Two places in the microscope's column have coils in air round a thin tube that carries the beam in vacuum. At the tube's upper end the air has to be shut off from the vacuum above. Please design the closure; at two per machine we need 160 a year.

The tube is phosphor bronze, 10 mm outside, and ends level with the rim of a round recess in the iron. That recess is 54 mm across and 4 mm deep. Its floor is open in the middle, 30 mm wide, to the coils' room. The next column section is bolted down flat, level with the recess's rim, and may itself be open up to 30 mm in the middle.

The closure is fixed to the tube for good, but the pair must lift out for service. It sits close to the beam, so nothing magnetic. It gets no hotter than 50 °C.

A flat ring closes the recess: tube in the middle, rubber seal underneath, and the next section as its clamp. It is phosphor bronze like the tube, which is non-magnetic and solders well, and is turned from bar.

The outside is 53.95 mm, a sliding fit that keeps the tube on the axis. The 10.1 mm bore leaves a solder gap of 0.05 mm all round. At 4 mm thick it fills the recess, so the bolted section holds it down without screws of its own. Air pushes it up with only about 100 N (0.1 N/mm² over a 37 mm circle, less the tube).

The groove is turned in the underside, where the recess's floor gives a land from 30 to 54 mm. It runs from 34 to 40.5 mm and is 1.9 mm deep, so an O-ring of 2.5 mm cord is squeezed by a quarter. Above it 2.1 mm of metal remains.

CAD program (OpenSCAD, mm):

```openscad
// Liner flange.

$fn = 96;

eps = 0.01;

// of an O-ring's cord: 25% squeeze
GROOVE_DEPTH = 0.75;
GROOVE_WIDTH = 1.3;
PLAY = 0.05;
LINER_D = 10;
LINER_FLANGE_D = 54;
LINER_FLANGE_T = 4;
LINER_FLANGE_SEAL_BORE = 34;
LINER_FLANGE_SEAL_CORD = 2.5;


// A turned disc with a hole, with both ends chamfered by edge.
module turned(d, h, hole, edge) {
    r = d / 2;
    rotate_extrude()
        polygon([
            [hole / 2, 0],
            [r - edge, 0],
            [r, edge],
            [r, h - edge],
            [r - edge, h],
            [hole / 2, h]
        ]);
}


// The groove of an O-ring, up into the piece from its face at z = 0.
module seal_groove(bore, cord) {
    wide = GROOVE_WIDTH * cord;
    translate([0, 0, -eps])
        linear_extrude(GROOVE_DEPTH * cord + eps)
            difference() {
                circle(bore / 2 + wide);
                circle(bore / 2);
            }
}


// The next section holds it down.
module liner_flange() {
    difference() {
        turned(LINER_FLANGE_D - PLAY, LINER_FLANGE_T, hole = LINER_D + 0.1, edge = 0.3);
        seal_groove(LINER_FLANGE_SEAL_BORE, LINER_FLANGE_SEAL_CORD);
    }
}


liner_flange();
```
